The ram is the vertical arm of a gantry robot: it slides 780 mm through a carriage, which runs along a beam, and carries a wrist with 60 kg. Heights are from its lower end.

- Two hardened rails, 20 mm thick, go on its rear face, inner edges 34 mm each side of centre, with M6 screws 13 mm outside those edges. Guides and oiler touch them from 840 to 1,292 mm with the ram down, and from 60 to 512 mm with it up. The lower rollers are then at 893 and 113 mm.
- A stop block fills 1,335 to 1,395 mm on the rear face and brings 12 kN upward in a crash.
- The wrist bolts to the lower end with four M8, 42 mm from centre both ways. Its 60 mm square motor stands inside, up to 79 mm, with plugs pointing forward at 31 and 70 mm. The tool face is 135 mm below the end.
- Two leads, 7 and 8 mm thick, enter at the left near 1,150 mm.
- A cap closes the upper end with four M6, 42 mm from centre both ways.
- The left flank carries the bracket that stops the ram at the top of its travel (four M6, at 112 and 142 mm), a reference mark (two M4, about 339 mm) and the cable chain's bracket (four M6, at 1,205 and 1,360 mm). The right flank carries three switch cams, with two M4 each, about 262, 1,007 and 1,082 mm.

Sideways acceleration is 4 m/s². 120 a year.

A long, light, constant section with room for cables inside is a case for extrusion. I take 6063-T6, 110 mm square and 1,400 mm long, which ends 5 mm above the stop block and weighs about 16 kg.

The payload pushes sideways with 60 x 4 = 240 N, 1,028 mm below the lower rollers. With 6.9 million mm⁴ the ram bends about 0.2 mm while it accelerates.

Walls are 8 mm, and 11 mm at the rear, where the stop's threads and dowels sit. The hollow's corners are cut off by 20 mm, which leaves solid metal for the end threads and the rail screws.

An extruded face isn't true enough for rails. Their seats are extruded with stock and milled, with 2.5 mm shoulders behind the inner edges to take the rollers' push. A front window, 74 mm wide from 12 to 235 mm, frees the motor's plugs, where the bending moment is small. A 30 mm port admits the leads. Shallow grooves run down both flanks.

The part in build123d (millimetres):

```python
"""Ram."""

from typing import NamedTuple
from build123d import *

WAYS = {"+X": (1, 0, 0), "-X": (-1, 0, 0), "+Y": (0, 1, 0), "-Y": (0, -1, 0), "+Z": (0, 0, 1), "-Z": (0, 0, -1)}
PITCH = {3: 0.5, 4: 0.7, 5: 0.8, 6: 1, 8: 1.25, 10: 1.5, 12: 1.75, 16: 2, 20: 2.5, 24: 3}
CORE = {3: 2.5, 4: 3.3, 5: 4.2, 6: 5, 8: 6.8, 10: 8.5, 12: 10.2, 16: 14, 20: 17.5, 24: 21}
CLEARANCE = {3: 3.4, 4: 4.5, 5: 5.5, 6: 6.6, 8: 9, 10: 11, 12: 13.5, 20: 22}
COUNTERBORE = {4: 8, 5: 10, 6: 11, 8: 14, 10: 18}
LEAD_IN = 0.5  # chamfer on bores, spigots and shaft ends
HIGH = (Align.CENTER, Align.CENTER, Align.MAX)
CUT = Mode.SUBTRACT


class Holes(NamedTuple):
    """Like holes: their kind (drill, tap, seat or recess), the side they are made from, and their mouths."""
    kind: str
    way: object
    at: list
    d: float
    depth: float
    through: bool = False
    screw: int = 0
    sunk: float = 0

    @property
    def out(self):
        return Vector(WAYS.get(self.way, self.way)).normalized()

    @property
    def core_depth(self):
        return self.depth + 2 * PITCH[self.d]


def tapped(way, at, size, depth, through=False):
    return Holes("tap", way, at, size, depth, through, size)


def cleared(way, at, size, depth, sunk=0):
    return Holes("drill", way, at, CLEARANCE[size], depth, True, size, sunk)


def seat(way, at, d, depth, through=False):
    return Holes("seat", way, at, d, depth, through)


def recess(way, at, d, depth, through=False):
    return Holes("recess", way, at, d, depth, through)


def drill(*tables):
    """Cuts the holes into the part being built."""
    for h in tables:
        with Locations(*[Plane(p, z_dir=h.out).location for p in h.at]):
            Cylinder(h.d / 2, h.depth, align=HIGH, mode=CUT)
            if h.kind == "tap" and not h.through:
                Cylinder(CORE[h.d] / 2, h.core_depth, align=HIGH, mode=CUT)
            if h.sunk:
                Cylinder(COUNTERBORE[h.screw] / 2, h.sunk, align=HIGH, mode=CUT)
            if h.kind == "seat":
                Cone(h.d / 2 - LEAD_IN, h.d / 2 + LEAD_IN, 2 * LEAD_IN, align=HIGH, mode=CUT)


def outline(corners, radius=0):
    with BuildSketch() as s:
        Polygon(*corners, align=None)
        if radius:
            fillet(s.vertices(), radius)
    return s.sketch


def panel(xs, ys, radius=0):
    return outline([(xs[0], ys[0]), (xs[1], ys[0]), (xs[1], ys[1]), (xs[0], ys[1])], radius)


def prism(sketch, axis, span, mode=Mode.ADD):
    """Extrudes a sketch along an axis. The sketch lies in (y, z) for X, (x, z) for Y and (x, y) for Z."""
    plane = {"X": Plane.YZ.offset(span[0]), "Y": Plane.XZ.offset(-span[0]), "Z": Plane.XY.offset(span[0])}[axis]
    extrude(plane * sketch, span[1] - span[0], dir=WAYS["+" + axis], mode=mode)


def both(a):
    return (-a, a)


RAM_FOOT = -990  # the rams' lower ends, from the beam's middle
Z_RANGE = (-10, 770)
RAM_W = 110
RAIL_T = 20
RAIL_INNER = 50
RAIL_PITCH = 100
SEAT_Z = (46, 74)
SHOULDER_H, SHOULDER_W = 2.5, RAIL_INNER - SEAT_Z[0]  # a rail's inner edge lies against a shoulder, which spaces it and takes the rollers' push


class Buffer(NamedTuple):
    """A hydraulic emergency buffer. It stands on the stud of its rod, and its cylinder is the head that is struck."""
    d: float
    head: float
    length: float
    stroke: float
    joules: int
    screw: int

    @property
    def stud(self):
        return 1.5 * self.screw + 2

    @property
    def name(self):
        return f"hydraulic buffer with bellows, {self.d} x {self.length:.0f}, stroke {self.stroke}, {self.joules} J"


DROP_BUFFER = Buffer(24, 35, 65, 20, 300, 8)  # under the ram's drop stop
BRACKET_T = 4
CARRIAGE_T, RAIL_GAP = 30, 2
CARRIAGE_Z = (-160, 270)
FRONT = -RAIL_GAP - CARRIAGE_T
Z_RAIL_INNER = 34


def facing(at, z_dir, y_dir):
    return Plane(at, x_dir=Vector(y_dir).cross(Vector(z_dir)), z_dir=z_dir).location


def spot(frame, point):
    return tuple(round(v, 4) for v in (frame * Pos(point)).position)


BRACKET_BASE = 10
CONE_AT = (-112, -100, -8)
CONE_H = 42
BRACKET_SCREWS = cleared("-Y", [(x, -BRACKET_BASE, z) for x in both(18) for z in (28, 58)], 6, BRACKET_BASE)
MARK_AT = (-69, FRONT, 119)
CAM_H = 27.5
CAM_GAP = 1.5
LIMIT_CAM_L = 40
SLOW_CAM_L = 130
Z_SLOW_LEAD = 120
LIMIT_TRACK, SLOW_TRACK = 53, 77  # from the switch plate's underside
LIMIT_CAM_SCREWS, SLOW_CAM_SCREWS = (cleared("+X", [(CAM_H, 0, z) for z in both(a)], 4, CAM_H, CAM_H - 9) for a in (10, 45))
SWITCH_NOSE = -34
SWITCH_REACH = CAM_H + CAM_GAP - SWITCH_NOSE  # from the face that carries the cams
SWITCH_AT = (RAM_W / 2 + SWITCH_REACH, FRONT, 62)


def matching(way, frame, holes, depth, through=False):
    """The tapped holes that take the screws of a part in that frame."""
    return tapped(way, [spot(frame, Vector(p) - holes.out * holes.depth) for p in holes.at], holes.screw, depth, through)


def merged(tables):
    """Like holes as one table each."""
    alike = {}
    for h in tables:
        alike.setdefault(h._replace(at=None), []).extend(h.at)
    return [h._replace(at=at) for h, at in alike.items()]


class DiamondPin(NamedTuple):
    """A locating pin to DIN 6321 C. It clocks a piece that a round pilot or dowel centres, and gives toward that one."""
    d: float
    head: float
    taper: float
    land: float
    shank_d: float
    shank: float

    @property
    def name(self):
        return f"diamond locating pin DIN 6321 C {self.d} x {self.head}"


RAM_L, RAM_CORNER, RAM_BOLT = 1400, 4, 42
RAM_WALL, RAM_BACK_WALL, RAM_FILLET = 8, 11, 20
RAM_Y = FRONT - RAIL_GAP - RAIL_T - RAM_W / 2
RAM_GROOVES, RAM_GROOVE, RAM_FRONT_GROOVE = range(-30, 43, 12), (6, 1.5), 22
WINDOW, WINDOW_DEPTH = (both(37), (12, 235)), 24
Z_RAIL_MIDDLE = 715
Z_RAIL_HOLE = 13
Z_RAIL_HOLES = cleared("-Y", [(x, 0, Z_RAIL_HOLE) for x in range(-600, 601, RAIL_PITCH)], 6, RAIL_T, 7)
Z_RAILS = [facing((s * Z_RAIL_INNER, RAM_W / 2 + RAIL_T, Z_RAIL_MIDDLE), (s, 0, 0), (0, -1, 0)) for s in both(1)]
RAM_CAP_T = 10
RAM_CAP_SCREWS = cleared("+Z", [(x, y, RAM_CAP_T) for x in both(RAM_BOLT) for y in both(RAM_BOLT)], 6, RAM_CAP_T, 6)
RAM_TOP_FOOT = RAM_FOOT + Z_RANGE[1]  # the lower end when the ram is up
RAM_STOP = facing((-RAM_W / 2, CONE_AT[1] - RAM_Y - 3, CONE_AT[2] - CONE_H - RAM_TOP_FOOT), (0, 0, -1), (1, 0, 0))
DROP_STOP, DROP_STOP_Z = (58, 50, 60), CARRIAGE_Z[1] + DROP_BUFFER.length - RAM_FOOT - Z_RANGE[0]
DROP_STOP_SCREWS = cleared("+Y", [(x, DROP_STOP[1], z) for x in both(18) for z in (10, 50)], 8, DROP_STOP[1], 10)
DROP_DOWEL = (8, 24)
DROP_PIN = DiamondPin(DROP_DOWEL[0], 16, 6, 1.6, 6, 9)  # keeps the block level, and is shut in between its shoulder and the hole's floor
DROP_STOP_SEATS = seat("-Y", [(x, 0, DROP_STOP[2] / 2) for x in both(18)], DROP_DOWEL[0], DROP_PIN.head + 1)
RAM_DOWEL_SEATS = [seat("+Y", [(x, RAM_W / 2, DROP_STOP_Z + z)], d, RAM_BACK_WALL, True) for (x, _, z), d in zip(DROP_STOP_SEATS.at, (DROP_PIN.shank_d, DROP_DOWEL[0]))]
RAM_MARK, RAM_MARK_AT = (3, 30, 50), (-RAM_W / 2, 18, MARK_AT[2] - RAM_TOP_FOOT)
RAM_MARK_SCREWS = cleared("-X", [(-RAM_MARK[0], -6, z) for z in both(15)], 4, RAM_MARK[0])
RAM_LOW, RAM_HIGH = (SWITCH_AT[2] - RAM_FOOT - end for end in Z_RANGE)  # what stands before the switch at each end of the travel
Z_CAMS = [(piece, screws, Pos(RAM_W / 2, FRONT - track - RAM_Y, z)) for piece, screws, track, z in (
    ("Switch cam", LIMIT_CAM_SCREWS, LIMIT_TRACK, RAM_LOW + LIMIT_CAM_L / 2), ("Switch cam", LIMIT_CAM_SCREWS, LIMIT_TRACK, RAM_HIGH - LIMIT_CAM_L / 2),
    ("Slow cam", SLOW_CAM_SCREWS, SLOW_TRACK, RAM_LOW - Z_SLOW_LEAD + SLOW_CAM_L / 2))]
GUIDE_SCREWS = cleared("-X", [(-RAM_W / 2 - BRACKET_T, y, z) for y in (-42, -12) for z in (1205, 1360)], 6, BRACKET_T)
CABLE_PORT = recess("-X", [(-RAM_W / 2, -10, 1150)], 30, RAM_WALL, True)
RAM_HOLES = merged([
    *[matching("+Y", frame, Z_RAIL_HOLES, 14) for frame in Z_RAILS],
    matching("+Y", Pos(0, RAM_W / 2, DROP_STOP_Z), DROP_STOP_SCREWS, RAM_BACK_WALL, True),
    tapped("+Z", [(x, y, RAM_L) for x, y, _ in RAM_CAP_SCREWS.at], 6, 14), tapped("-Z", [(x, y, 0) for x, y, _ in RAM_CAP_SCREWS.at], 8, 24),
    matching("-X", RAM_STOP, BRACKET_SCREWS, 12), matching("-X", Pos(), GUIDE_SCREWS, 12), matching("-X", Pos(RAM_MARK_AT), RAM_MARK_SCREWS, RAM_WALL, True),
    *[matching("+X", frame, screws, RAM_WALL, True) for _, screws, frame in Z_CAMS], CABLE_PORT, *RAM_DOWEL_SEATS])


def ram_section(stock=0):
    """The extrusion's outline and its hollow. The rails' seats and the shoulders between them are milled, and are extruded with stock."""
    a, (wide, deep) = RAM_W / 2, RAM_GROOVE
    dents = lambda at, depth: [(at - wide / 2, 0), (at - wide / 2 + depth, depth), (at + wide / 2 - depth, depth), (at + wide / 2, 0)]
    half = [(x, d - a) for x, d in dents(RAM_FRONT_GROOVE, 1)] + [(a - RAM_CORNER, -a), (a, RAM_CORNER - a)]
    half += [(a - d, y) for at in RAM_GROOVES for y, d in dents(at, deep)] + [(a, a + stock)]
    half += [(Z_RAIL_INNER + stock, a + stock), (Z_RAIL_INNER + stock, a + SHOULDER_H), (Z_RAIL_INNER - SHOULDER_W, a + SHOULDER_H), (Z_RAIL_INNER - SHOULDER_W, a)]
    x, front, back, c = a - RAM_WALL, RAM_WALL - a, a - RAM_BACK_WALL, RAM_FILLET
    hollow = [(x - c, front), (x, front + c), (x, back - c), (x - c, back)]
    return [side + [(-x, y) for x, y in side[::-1]] for side in (half, hollow)]


outside, hollow = ram_section()
with BuildPart() as p:
    prism(outline(outside), "Z", (0, RAM_L))
    prism(outline(hollow), "Z", (0, RAM_L), CUT)
    prism(panel(*WINDOW, 10), "Y", (-RAM_W / 2, WINDOW_DEPTH - RAM_W / 2), CUT)
    drill(*RAM_HOLES)

result = p.part
```
